Three arms clamp two parts in a nest and must swing as one. You design the shaft that joins them; 40 a year.

All positions are from the middle of the shaft. It turns in two dry bushes, 25 mm long and centred at ±66 mm, whose bore is 10.02 mm. The arms are 8 mm thick, with reamed 10 mm bores, and sit at -89, +15 and +89 mm. Each is held by a 3 mm spring pin, 18 mm long, driven across arm and shaft. All three must point the same way.

A cylinder works each outer arm with 4.8 N·m. At worst all of it, from both sides, goes to the middle arm. The swing is 30 degrees, a few hundred times an hour. The arms are fitted and pinned one after another on the bench, so the shaft has to be held and its angle known.

Bushes and arms all have 10 mm bores, so a plain shaft of one diameter lets every piece slide on from the end. I grind it to 9.98 mm: 0.04 mm of play in the bushes and 0.02 mm in the arms, which the pins then hold.

Three 3 mm cross holes at -89, +15 and +89 mm are reamed in one clamping, so the arms point the same way. Each side brings at most 4.8 N·m, about 25 MPa in a solid 10 mm section. C45 leaves plenty for the pin holes. At the middle arm, 9.6 N·m across 10 mm puts 960 N on each side of the pin.

The length is 196 mm, which leaves 5 mm beyond each outer arm. On one of these ends is a flat, 4 mm long and 1 mm deep, facing the same way as the mouths of the holes. It holds the shaft on the bench and shows its angle.

The model, in CadQuery:

```python
"""Clamp shaft. The flat at one end looks the same way as the mouths of the cross holes."""

import cadquery as cq

LEAD_IN = 0.5
SLIP = 0.02
SHAFT_D = 10
SHAFT_L = 196
SHAFT_FLAT = (4, 1)  # length and depth
ARM_X = 89
MIDDLE_ARM_X = 15
CROSS_PIN = 3


def bore(z, d, depth):
    """A hole with a lead-in, for a pin, bush, shaft or cable."""
    return (
        cq.Workplane("XY", origin=(0, -r, z))
        .polyline([(0, 0), (d / 2 + LEAD_IN, 0), (d / 2, LEAD_IN), (d / 2, depth), (0, depth)])
        .close()
        .revolve(360, (0, 0), (0, 1))
    )


r, (flat_l, flat_depth) = (SHAFT_D - SLIP) / 2, SHAFT_FLAT
piece = cq.Workplane("XY").cylinder(SHAFT_L, r).faces("|Z").edges().chamfer(LEAD_IN)

for z in (-ARM_X, MIDDLE_ARM_X, ARM_X):
    piece = piece.cut(bore(z, CROSS_PIN, SHAFT_D))

flat = cq.Workplane("XY", origin=(0, -r, SHAFT_L / 2 - flat_l)).box(
    SHAFT_D, flat_depth, flat_l, centered=(True, False, False)
)

result = piece.cut(flat)
```
